This screw closes and opens the vise of a small cut-off stand. Datum: its tip, where it bears on the jaw's swivel.

- The swivel has a flat-floored socket, 7 mm deep, 8.9 mm wide at the mouth and 8.4 mm at the floor. A 2.5 mm pin crosses it, its axis 3.75 mm from the floor and 4.2 mm to the side of the screw's axis. By this pin the screw must draw the jaw back, and still turn freely.
- The fixed nut is M10 x 1.5 and 15 mm long. With the vise shut, its outer face is 80 mm from the tip; with it open, its inner face is 7 mm from the tip.
- A plastic knob is moulded round the outer end, and covers 3 mm of the shank. It turns the screw with 1.6 Nm.
- Thrust is 800 N.
- It sees grit and damp. Make 20,000 a year.

In effect this is an M10 hexagon bolt with a special point, so it can be made like one: point extruded, head upset and trimmed, thread rolled, all from C10C wire. Only the groove is turned. Zinc plating protects it.

- It is 90 mm long under the head. With the vise shut, that leaves 10 mm beyond the nut, 3 of them inside the knob.
- The head is a standard hexagon, 16 mm across flats, which the knob's plastic can't slip round.
- The point is 8 mm in diameter and 9 mm long, so it turns freely in the socket, and its flat end takes the thrust.
- A groove from 2 to 5.5 mm behind the tip, 5.5 mm in diameter, passes the pin with 0.2 mm to spare at the side. Its flank draws the jaw back.

The groove is the weakest section: 800 N on 23.8 mm² is 34 MPa, well within this steel.

CAD program (CadQuery, mm):

```python
"""Vise screw. An M10 hexagon bolt with a grooved dog point

The origin is under the head; the tip, the brief's datum, lies at Z = -90.
"""

import math

import cadquery as cq

FLATS, HEAD_H = {5: 8, 6: 10, 8: 13, 10: 16}, {5: 3.5, 6: 4, 8: 5.3, 10: 6.4}
SCREW_D = 10
SCREW_L = 90
TIP_D, TIP_L, NECK_D, NECK = 8, 9, 5.5, (2, 5.5)


def hexagon(d, height):
    prism = cq.Workplane("XY").polygon(6, FLATS[d] / math.cos(math.pi / 6)).extrude(height)
    return (
        cq.Workplane("XY")
        .circle(0.58 * FLATS[d])
        .extrude(height)
        .edges("%CIRCLE")
        .chamfer(0.07 * FLATS[d])
        .intersect(prism)
    )


stud = (
    cq.Workplane("XZ", origin=(0, 0, -SCREW_L))
    .polyline([
        (0, 0), (TIP_D / 2 - 0.5, 0), (TIP_D / 2, 0.5),
        (TIP_D / 2, NECK[0]), (NECK_D / 2, NECK[0]), (NECK_D / 2, NECK[1]), (TIP_D / 2, NECK[1]),
        (TIP_D / 2, TIP_L), (SCREW_D / 2, TIP_L + 1), (SCREW_D / 2, SCREW_L), (0, SCREW_L),
    ])
    .close()
    .revolve(360, (0, 0), (0, 1))
)

screw = hexagon(SCREW_D, HEAD_H[SCREW_D]).union(stud)

result = screw
```
